This adapter joins a bought gearmotor to the housing of a welding carriage's travel drive. Number needed: 300 a year.

Measure from the gearhead's face, on the motor's axis. The gearhead is 36 mm across and has a centring pilot 22 mm in diameter and 2 mm high, with four M3 threads on a 28 mm circle, 6 mm deep. The housing's flat end lies 6 mm from that face. It is 48 mm across with a 26 mm bore, and the ring between can take threads. A coupling hub 17 mm in diameter turns on the axis from 4 mm onward.

Peak torque is 11 N m. The output shaft is pinned to the motor and runs in the housing's own bearings, so the adapter must not force a second centre on it. The shaft's cross pin lies 11 mm from the face and reaches 12 mm from the axis, and it goes in once the adapter is on the gearhead. The joint stands outdoors.

Since the bearings already centre the shaft, I give the adapter no spigot toward the housing. Its face is flat and its screw holes have clearance, so the motor settles on the shaft's line before the screws are tightened.

Toward the gearhead it has a 22 mm seat, 2.5 mm deep, which clears the 2 mm pilot. A 19 mm bore leaves 1 mm round the turning hub.

Two screw circles do the joining. Four countersunk M3 screws reach the gearhead from the housing side and lie flush, so the housing can close over them. Four M3 cap screws on a 42 mm circle go into the housing. Their 5.5 mm heads start at 36.5 mm, just outside the gearhead, and end inside the 48 mm rim.

At the 28 mm circle 11 N m is 786 N. Four screws at 1.5 kN each hold 900 N by friction at 0.15. Aluminium is ample for that. The disc is turned from bar, and the holes are drilled in a jig.

Between bare metal faces, rain that runs down the motor would creep into the housing. So I set both faces in a thin film of anaerobic flange sealant, which still lets the metal touch. Adapter and housing are anodised, and on that the sealant hardly cures by itself, so the faces are wiped with its activator first. The screws are tightened while the film is wet. Wet sealant lowers the friction, so the drive takes no load until it has cured.

The model, in FreeCAD:

```python
"""Motor flange."""

import FreeCAD as App
import Part
from FreeCAD import Vector
from math import cos, pi, radians, sin

PILOT_D = 22
DRIVE_D, FLANGE_T = 48, 6
CLEARANCE = {3: 3.4}
SUNK_HEAD = {3: 6.72}


def polar(r, angle):
    return r * cos(radians(angle)), r * sin(radians(angle))


def circle_of(r, start=45, count=4):
    return [polar(r, start + 360 * k / count) for k in range(count)]


TRAVEL_HOLES = circle_of(14, 0)

# Both faces are set in flange sealant, over its activator, to keep rain out of the housing.
part = Part.makeCylinder(DRIVE_D / 2, FLANGE_T)
part = part.cut(Part.makeCylinder(19 / 2, FLANGE_T))
part = part.cut(Part.makeCylinder(PILOT_D / 2, 2.5))
for d, size in ((PILOT_D, 0.3), (DRIVE_D, 0.4)):
    rim = [e for e in part.Edges if abs(e.CenterOfMass.z) < 0.01 and abs(e.Length - pi * d) < 0.01]
    part = part.makeChamfer(size, rim)

# Travel gearhead screw
hole_r, head_r = CLEARANCE[3] / 2, SUNK_HEAD[3] / 2
sink = head_r - hole_r
for x, y in TRAVEL_HOLES:
    part = part.cut(Part.makeCylinder(hole_r, FLANGE_T, Vector(x, y, 0)))
    part = part.cut(Part.makeCone(hole_r, head_r, sink, Vector(x, y, FLANGE_T - sink)))

# Motor flange screw
for x, y in circle_of(21):
    part = part.cut(Part.makeCylinder(hole_r, FLANGE_T, Vector(x, y, 0)))

result = part
Part.show(result)
```
